- Holds eight preload springs between the two bearing pairs of a spindle, and passes drilling thrust to the housing
- Datum: rear face of the front bearings, positive toward the motor
- Front bearing: outer ring 25.8 to 30 mm across, fixed; the inner ring turns
- Housing: 30.002 mm bore to a shoulder at 3; 28.4 mm bore beyond, 28.006 from 23.5
- Rotating spacer through the middle: 19 mm outside, 0 to 30
- Springs: 2.5 mm outside, 9.5 long as fitted, 18.4 N each, pressing on a flat ring at 27 (19.4 to 27.95 mm across)
- If the shaft is pulled harder than the springs, that ring must be stopped after 0.1 mm
- Air should hardly pass along the spacer
- Thrust: 150 N plus 440 N clamping
- 1,500 a year

This is a flanged sleeve. The flange, 29.98 mm across and 3 mm thick, is trapped between bearing and shoulder; 590 N on the shoulder's 72 mm² is only 8 MPa. A 26 mm recess in its front keeps it off the turning inner ring.

The sleeve runs back to 26.9, so the thrust ring meets it after 0.1 mm. Its bore is 19.2 mm, which leaves 0.1 mm round the spacer for 26 mm: a long, narrow gap that chokes the air without touching.

Eight pockets, 2.7 mm across and 9.4 deep, sit on a 23.6 mm circle, about midway in the sleeve's wall. That leaves just over 0.8 mm of steel on each side, which quenching could distort. I therefore turn and drill the part from 42CrMo4 already tempered to about 30 HRC, and grind only the flange and end.

CAD program (OpenSCAD, mm):

```openscad
// Spring seat.

$fn = 96;

EDGE = 0.2;
UNDERCUT_W = 1.2;  // grinding relief at a shoulder
UNDERCUT = 0.25;
SLIP = 0.02;
FRONT_D = 30;
REAR_D = 28;
BEARING_W = 7;
PAIR_W = 2 * BEARING_W;
FRONT_Z = 10.5;  // front faces of the bearing pairs, from the housing's front end; the seat's z = 0 lies at SPACER_X
REAR_Z = 54.5;
FLANGE_T = 3;  // of the spring seat
SPACER_X = FRONT_Z + PAIR_W;
SPACER_L = REAR_Z - SPACER_X;
THRUST_T = 3;
LIFT = 0.1;  // under a pull beyond the preload, seat and thrust ring meet before the shaft's labyrinth seal rubs on the front cover
SEAT_FLANGE_D = FRONT_D - SLIP;
SLEEVE_D = REAR_D - 0.05;
SLEEVE_L = SPACER_L - THRUST_T - LIFT;
SLEEVE_BORE = 19.2;  // a long gap seal on the spacer, which keeps the air from passing through the bearings
FRONT_RECESS_D = 26;
RECESS_L = 1;
SPRING_D = 2.5;
SPRING_L = 9.5;
SPRINGS = [0 : 45 : 315];  // 147 N: the rated side load takes 86, the cutter's pull 40, the air 10
SPRING_CIRCLE = 23.6;
POCKET_D = SPRING_D + 0.2;
POCKET_L = SPRING_L - LIFT;

eps = 0.01;

// A round piece, from the (diameter, z) corners of its half section.
module turned(corners) {
    rotate_extrude()
        polygon([for (c = corners) [c[0] / 2, c[1]]]);
}

module seat() {
    difference() {
        turned([
            // flange
            [FRONT_RECESS_D, 0],
            [SEAT_FLANGE_D - 2 * EDGE, 0],
            [SEAT_FLANGE_D, EDGE],
            [SEAT_FLANGE_D, FLANGE_T],
            // undercut
            [SLEEVE_D - 2 * UNDERCUT, FLANGE_T],
            [SLEEVE_D - 2 * UNDERCUT, FLANGE_T + UNDERCUT_W],
            // sleeve
            [SLEEVE_D, FLANGE_T + UNDERCUT_W],
            [SLEEVE_D, SLEEVE_L - EDGE],
            [SLEEVE_D - 2 * EDGE, SLEEVE_L],
            // bore and front recess
            [SLEEVE_BORE, SLEEVE_L],
            [SLEEVE_BORE, RECESS_L],
            [FRONT_RECESS_D, RECESS_L]
        ]);

        // spring pockets
        for (angle = SPRINGS)
            rotate([0, 0, angle])
                translate([SPRING_CIRCLE / 2, 0, SLEEVE_L - POCKET_L])
                    cylinder(d = POCKET_D, h = POCKET_L + eps);
    }
}

seat();
```
